Half of a small gearbox. Datum: the wheel axis and the parting face; x is toward the motor, depth is away from the other half (mm).
- Steel pins, 2 thick, at x 0 and 11.25, ending at depth 8.2. Gears rest at depth 1.45 (x 0) and 4.25 (x 11.25), and reach 9.35 round x 0 and 7.5 round x 11.25.
- Motor: 20 across, 15 over flats, front face at x 25, boss 6, axis in the parting face. Its pinion, 5.2 across, goes in through the boss's seat and ends at x 15.5.
- A strap, 1 thick with a window 5 wide, pulls the motor in from x 32.
- Mounting board at depth 9.4; two M3 bolts at x 20.5, 17.5 apart.
- Other half: 1.6 pegs, 2 long, 8.3 behind and beside the axis; 1.7 screws at x 22.8, ±5.2, reaching 5.1 deep.
- Boards above and below, 23.5 apart.
- Loads: 21 N sideways on the wheel pin, 5.7 beyond the parting face; 0.08 N m stalled.
- Greased, indoors; 6,000 a year.

Seats for two pins, a motor, pegs and screws in one piece call for injection moulding. ABS keeps its size and takes thread-forming screws.

The box is 22.5 high between the boards, with 1.2 walls. Each pin stands in a pillar 4.2 across that also stops its gears at the right depth. The bores are 1.98, a light press. On the wheel pin, 21 N acts 13.9 above the pillar's foot: 292 N mm over a bare pillar's 8.2 mm³ is 36 MPa, close to what ABS stands. It yields near 40 MPa, the foot is a sharp corner and each stall loads it again, so a bare pillar is too weak. Three ribs, 0.8 thick at the floor, therefore tie it to the two side walls and the rear wall. They rise from the floor to depth 2, where they clear the gears. Even with the load along x, where only the rear rib helps, the section is 26 mm³ and the stress 11 MPa.

The motor lies in a neck with 0.1 of play, and a 6.12 seat centres its boss. A hook on the neck's flat catches the strap. A window beneath the hook lets the mould form its underside without a slide.

The corners stay solid for 1.3 pilot holes, 6.5 deep, and 1.72 peg holes. Bolt holes widen from 3.2 at the board to 3.4 at the parting face for draft.

The part in CadQuery (millimetres):

```python
"""Inner shell, open toward -z. The origin is the brief's datum and z is its depth, but the motor lies toward -x: the brief's x is -x here.
The gears' heights, CROWN_Z and SECOND_Z, count the other way, toward the other half."""

import math
import cadquery as cq

DRAFT = 1  # degrees on moulded walls
LOW_DRAFT = 0.6  # in seats and on thin walls
BOX_FRONT, BOX_REAR = -26, 11.4
BOX_H = 22.5
BOX_HALF = 9.4
BOX_WALL = 1.2
BOX_CORNER = 4.5
BOX_INSIDE = BOX_HALF - BOX_WALL
BULKHEAD_X = -23.6
NECK_X = -36.5
NECK_R = 11.15
NECK_FLAT = 8.8
LUG_X, LUG_L, LUG_W = -32, 2, 4  # the face that the strap pulls on
LUG_TOP = 11
LUG_LIP = 0.7
BOLT_X, BOLT_PITCH, BOLT_HOLE = -20.5, 17.5, 3.2  # the usual mounting face of a TT gearmotor
SCREW_X, SCREW_Y = -22.8, 5.2
SCREW_L = 13
SCREW_SINK = 1.5
PEG_AT, PEG_D, PEG_L = 8.3, 1.6, 2
EAR_X, EAR_W, EAR_T = 14.3, 5.4, 1.3
PIN_D = 2
PIN_PRESS = 0.02  # it only steadies a pin; blind holes keep it at both ends
SEAT_PLAY = 0.12  # round pegs and the motor's boss
RIB_W, RIB_TOP = 0.8, 2  # ribs that brace the wheel pin's pillar: width at the floor, and the depth where they end under the gears
MODULE = 0.5
THIRD_PINION_T, OUTPUT_T = 14, 31
CROWN_X = -MODULE * (THIRD_PINION_T + OUTPUT_T) / 2
END_PLAY = 0.15
CROWN_Z = (-4.1, -2.8, -1.65, 1.4)  # back, tooth root, tooth tip, end of the pinion
SECOND_Z = (-1.3, -1.1, 0.95, 5.2)  # collar, wheel from and to, end of the pinion
MOTOR_X = -25
MOTOR_D, MOTOR_FLATS = 20, 15
MOTOR_BOSS_D = 6
MOTOR_PLAY = 0.1
STRAP_T = 1


def slope(degrees):
    return math.tan(math.radians(degrees))


def can(radius, side):
    """A can motor's shape: a cylinder along x, trimmed to its outline in side view."""
    cylinder = cq.Workplane("YZ", origin=(NECK_X - 2, 0, 0)).circle(radius).extrude(20)
    return cq.Workplane("XZ").polyline(side).close().extrude(radius + 1, both=True).intersect(cylinder)


def shell_outside():
    """What both shells share on the outside: box, neck, ear and strap hook."""
    neck_end = BOX_FRONT + 0.5
    neck = can(NECK_R, [(NECK_X, 0), (neck_end, 0), (neck_end, NECK_FLAT), (NECK_X + NECK_FLAT * slope(DRAFT), NECK_FLAT)])
    plan = (
        cq.Sketch()
        .push([((BOX_FRONT + BOX_REAR) / 2, 0)])
        .rect(BOX_REAR - BOX_FRONT, BOX_H)
        .reset()
        .vertices(">X")
        .fillet(BOX_CORNER)
    )
    box = cq.Workplane("XY").placeSketch(plan).extrude(BOX_HALF, taper=LOW_DRAFT).faces(">Z").edges().chamfer(0.3)
    ear_from = BOX_REAR - 1.5
    ear = (
        cq.Workplane("XY", origin=(ear_from, 0, 0))
        .box(EAR_X + EAR_W / 2 - ear_from, EAR_W, EAR_T, centered=(False, True, False))
        .edges("|Z and >X")
        .fillet(1.5)
    )
    seat = NECK_FLAT + STRAP_T + 0.2
    hook = (  # hook for the strap, with a ramp toward the motor
        cq.Workplane("XZ")
        .polyline([(LUG_X - LUG_L, NECK_FLAT - 0.2), (LUG_X, NECK_FLAT - 0.2), (LUG_X, seat), (LUG_X + LUG_LIP, seat), (LUG_X + LUG_LIP, LUG_TOP),
                   (LUG_X - LUG_L / 2, LUG_TOP), (LUG_X - LUG_L, NECK_FLAT + 0.6)])
        .close()
        .extrude(LUG_W / 2, both=True)
    )
    return box.union(neck).union(ear).union(hook)


def hook_window():
    """The window in the neck through which the mould forms the hook's underside."""
    low, seat = MOTOR_FLATS / 2 - 0.5, NECK_FLAT + STRAP_T + 0.2
    return (
        cq.Workplane("XZ")
        .polyline([(LUG_X, low), (LUG_X + 1.3, low), (LUG_X + 1.1, seat), (LUG_X, seat)])
        .close()
        .extrude(LUG_W / 2 + 0.3, both=True)
    )


def shell_half():
    """A hollow shell with the motor's seat, the gear room and the mounting holes."""
    top = MOTOR_FLATS / 2 + MOTOR_PLAY
    seat = can(MOTOR_D / 2 + MOTOR_PLAY, [
        (NECK_X - 1, -1),
        (MOTOR_X + (MOTOR_FLATS / 2 + 1) * slope(LOW_DRAFT), -1),
        (MOTOR_X - MOTOR_PLAY * slope(LOW_DRAFT), top),
        (NECK_X - 1, top),
    ])
    # gear room; the corners stay solid for screws and pegs
    y, rear = BOX_H / 2 - BOX_WALL, BOX_REAR - BOX_WALL
    half = [(BULKHEAD_X, 3.3), (BOLT_X - 0.5, 3.3), (BOLT_X + 2.9, 7.6), (BOLT_X + 2.9, y), (PEG_AT - 3.8, y), (rear, PEG_AT - 4)]
    room = (
        cq.Workplane("XY")
        .polyline([(a, -b) for a, b in half] + half[::-1])
        .close()
        .extrude(BOX_INSIDE, taper=LOW_DRAFT)
    )
    boss = (  # centres the motor
        cq.Workplane("YZ", origin=((MOTOR_X + BULKHEAD_X) / 2 - 1.5, 0, 0))
        .circle((MOTOR_BOSS_D + SEAT_PLAY) / 2)
        .extrude(3)
    )
    bolts = (
        cq.Workplane("XY", origin=(BOLT_X, 0, 0))
        .rarray(1, BOLT_PITCH, 1, 2)
        .circle(BOLT_HOLE / 2 + BOX_HALF * slope(LOW_DRAFT))
        .extrude(BOX_HALF, taper=LOW_DRAFT)
    )
    ear_hole = cq.Workplane("XY", origin=(EAR_X, 0, 0)).circle(1.5).extrude(EAR_T)
    return shell_outside().cut(seat).cut(hook_window()).cut(room).cut(boss).cut(bolts).cut(ear_hole)


shell = shell_half()
foot, land = RIB_W / 2, RIB_W / 2 - (BOX_INSIDE - RIB_TOP) * slope(LOW_DRAFT)
for plane, reach, both in (("XZ", (BOX_H - BOX_WALL) / 2, True), ("YZ", BOX_REAR - BOX_WALL / 2, False)):  # ribs to the side walls and the rear wall
    rib = (
        cq.Workplane(plane)
        .polyline([(-land, RIB_TOP), (land, RIB_TOP), (foot, BOX_INSIDE), (-foot, BOX_INSIDE)])
        .close()
        .extrude(reach, both=both)
    )
    shell = shell.union(rib)
for x, top in ((CROWN_X, END_PLAY - CROWN_Z[0]), (0, END_PLAY - SECOND_Z[0])):  # pillars for the two pins
    at, height = cq.Vector(x, 0, top), BOX_INSIDE - top
    shell = (
        shell.union(cq.Workplane(obj=cq.Solid.makeCone(2.1, 2.1 + height * slope(DRAFT), height, at)))
        .cut(cq.Workplane("XY", origin=(x, 0, top)).circle((PIN_D - PIN_PRESS) / 2).extrude(height))
        .cut(cq.Workplane(obj=cq.Solid.makeCone(PIN_D / 2 + 0.3, (PIN_D - PIN_PRESS) / 2, 0.3, at)))
    )
pilot_holes = (
    cq.Workplane("XY", origin=(SCREW_X, 0, 0))
    .rarray(1, 2 * SCREW_Y, 1, 2)
    .circle(0.65)
    .extrude(SCREW_L + SCREW_SINK - BOX_HALF + 1.4)
)
peg_holes = (
    cq.Workplane("XY", origin=(PEG_AT, 0, 0))
    .rarray(1, 2 * PEG_AT, 1, 2)
    .circle((PEG_D + SEAT_PLAY) / 2)
    .extrude(PEG_L + 1)
)

result = shell.cut(pilot_holes).cut(peg_holes)
```
